- Job: a sliding bolt that locks one leg of a hand-set stand on a therapy machine. Two work back to back on one line.
- Distances run outward from the middle of the base. A fixed guide tube, 8 mm bore, ends at 77 mm.
- The stand's leg is a 5 mm plate with its inner face at 81 mm and 5.1 mm holes. Locked, the bolt fills the hole; drawn back 6 mm, it must clear the plate.
- A compression spring, 7.4 mm outside, pushes on the inner end at 22 mm.
- A hand knob with an M4 thread enters from the side at 31 mm.
- Load: 80 N m on the stand, shared by two bolts at 39 mm radius, so 1,030 N across each tip.
- Indoors, handled daily. 800 a year.

The tip decides the material. It is 5 mm across to enter the 5.1 mm hole, and the load acts at mid-plate, 2.8 mm from its root. That is 1,030 x 2.8 / 12.3 mm³ = 235 MPa, so I use 42CrMo4, blackened.

Everything but the knob's hole is round, so the bolt is turned from both ends. The body is 7.7 mm, free in the 8 mm guide and wide enough to seat the spring. It steps down at 80.7 mm, just short of the plate, which keeps the weak tip short. The tip ends flush with the plate's far face at 86 mm; drawn back 6 mm it stands 1 mm clear. A chamfer leads it into the hole. The M4 thread runs right through the body, for the full 7.7 mm.

The part in build123d (millimetres):

```python
"""Index bolt."""

from collections import namedtuple
from build123d import *

STRUT_Y = 81
STRUT_T = 5
INDEX_BOLT_D = 7.7
INDEX_KNOB_Y = 31
INDEX_BOLT_IN = 22


def outline(corners, inset=0.0):
    """A sketch through corners (x, y) or (x, y, radius), drawn in by inset."""
    with BuildSketch() as sketch:
        with BuildLine():
            Polyline(*[c[:2] for c in corners], close=True)
        make_face()
        for x, y, radius in (c for c in corners if len(c) > 2 and c[2]):
            fillet(sketch.vertices().sort_by_distance((x, y, 0))[0], radius)
        if inset:
            offset(amount=-inset, kind=Kind.INTERSECTION)
    face = sketch.face()
    return face if face.normal_at().Z > 0 else -face


def half_section(steps):
    """The half section of a round piece from (diameter, z) steps, to be revolved about z."""
    return Plane.XZ * outline([(d / 2, *rest) for d, *rest in steps])


Y = Vector(0, 1, 0)
PITCH = {3: 0.5, 4: 0.7, 5: 0.8, 6: 1, 8: 1.25, 10: 1}  # M10 is fine
Bore = namedtuple("Bore", "at along d depth thread thread_depth reamed sink", defaults=(0, 0, False, 0))


def tapped(at, along, size, depth, through=False):
    depth += 2.1 * PITCH[size] * through
    return Bore(at, along, round(size - PITCH[size], 1), depth + (2 if through else 3) * PITCH[size], size, round(depth, 2))


def drill(bores):
    """Inside a part: drilled holes with their points, threads and countersinks."""
    for b in bores:
        steps = [(0, 0), (b.sink or b.thread or b.d, 0)]
        if b.sink:
            steps.append((b.d, (b.sink - b.d) / 2))
        if b.thread:
            steps += [(b.thread, b.thread_depth), (b.d, b.thread_depth)]
        steps += [(b.d, b.depth), (0, b.depth + 0.3 * b.d)]
        if b.sink == 0:
            steps[:2] = [(0, -0.5), (steps[1][0], -0.5)]
        revolve(Plane(b.at, z_dir=b.along) * half_section(steps), Axis(b.at, b.along), mode=Mode.SUBTRACT)


INDEX_BOLT = [(0, INDEX_BOLT_IN), (INDEX_BOLT_D - 0.6, INDEX_BOLT_IN), (INDEX_BOLT_D, INDEX_BOLT_IN + 0.3), (INDEX_BOLT_D, STRUT_Y - 0.8), (INDEX_BOLT_D - 1, STRUT_Y - 0.3),
              (5, STRUT_Y - 0.3), (5, STRUT_Y + STRUT_T - 0.6), (3.8, STRUT_Y + STRUT_T), (0, STRUT_Y + STRUT_T)]
INDEX_BOLT_BORES = [tapped((0, INDEX_BOLT_D / 2, INDEX_KNOB_Y), -Y, 4, INDEX_BOLT_D, through=True)]
steps = INDEX_BOLT
bores = INDEX_BOLT_BORES

with BuildPart() as piece:
    revolve(half_section(steps), Axis.Z)
    drill(bores)

result = piece.part
```
